- Ring that holds one layer of fixed vanes in a high-vacuum pump at the right height, and centres it. 1,200 a year.
- Datum: top of the 0.5 mm vane sheet it rests on, z 0. The sheet comes in two loose halves, 107.4 mm across, which must not spread.
- The ring below ends at z -0.5 in a step 107.6 mm across and 2.5 mm high.
- The next sheet lies at z 7.5. The ring above it drops a skirt, 107.7 mm inside, to 2 mm below that sheet's top.
- Housing bore: 110 mm. Everything is lowered in before the housing.
- Rotor tips are 102 mm across and need 0.5 mm of room when hot and landed.
- A spring presses the stack with 430 N.
- Gas must not stay trapped between ring and housing.

The ring has to locate itself, since it is stacked before the housing is there. So it nests: a skirt reaches 2 mm down, the last 1.5 mm over the step below with 0.05 mm of play, and the top repeats that step, 107.6 mm across and 2.5 mm high. The skirt also shuts in the two sheet halves.

Turned 6061-T6 is strong enough, as 430 N on the top face makes only 0.6 MPa. The height of 7.5 mm sets the vane spacing, so both end faces are cut true to each other.

The bore is 103.4 mm, 0.7 mm clear of the tips, which leaves 0.2 mm in the worst case. The outside is 109.9 mm, so the housing slips over.

Four notches, 4 mm wide, cut through the skirt and 1 mm into the ring above the sheet. They let gas behind the stack flow back to the pumped side.

The model, in FreeCAD:

```python
"""Outlet spacer."""

import FreeCAD as App
import Part
from FreeCAD import Vector

PLAY = 0.05
EDGE = 0.5
BORE_R = 55
RIM_R = 51.7
PITCH = 8
SHEET = 0.5
NOTCH, NOTCH_A = (4, 1), range(45, 360, 90)
STEP_R, STEP_H, NEST_H = 53.8, 2.5, 2  # each spacer nests on the step of the one below


def turned(*points):
    """Revolves a section of (r, z) points about z; a third number chamfers that corner."""
    corners = [Vector(p[0], 0, p[1]) for p in points]
    outline = []
    for i, corner in enumerate(corners):
        if len(points[i]) == 3:
            size = points[i][2]
            for neighbour in (corners[i - 1], corners[(i + 1) % len(corners)]):
                outline.append(corner + (neighbour - corner).normalize() * size)
        else:
            outline.append(corner)
    section = Part.Face(Part.makePolygon(outline + outline[:1]))
    return section.revolve(Vector(0, 0, 0), Vector(0, 0, 1), 360)


def top_step(outer, top):
    return (outer, top - STEP_H, EDGE), (STEP_R, top - STEP_H), (STEP_R, top, 0.2), (RIM_R, top)


def make_spacer():
    """Its skirt centres it and shuts in the stator halves below; step and notches lead gas from behind the stack back in."""
    height, outer, skirt = PITCH - SHEET, BORE_R - PLAY, STEP_R + PLAY
    spacer = turned((RIM_R, 0), (skirt, 0), (skirt, -NEST_H, EDGE), (outer, -NEST_H), *top_step(outer, height))
    notch = Part.makeBox(8, NOTCH[0], NOTCH[1] + NEST_H, Vector(RIM_R + 2 - 8 / 2, -NOTCH[0] / 2, -NEST_H))
    return spacer.cut([notch.rotated(Vector(0, 0, 0), Vector(0, 0, 1), a) for a in NOTCH_A])


result = make_spacer()
Part.show(result)
```
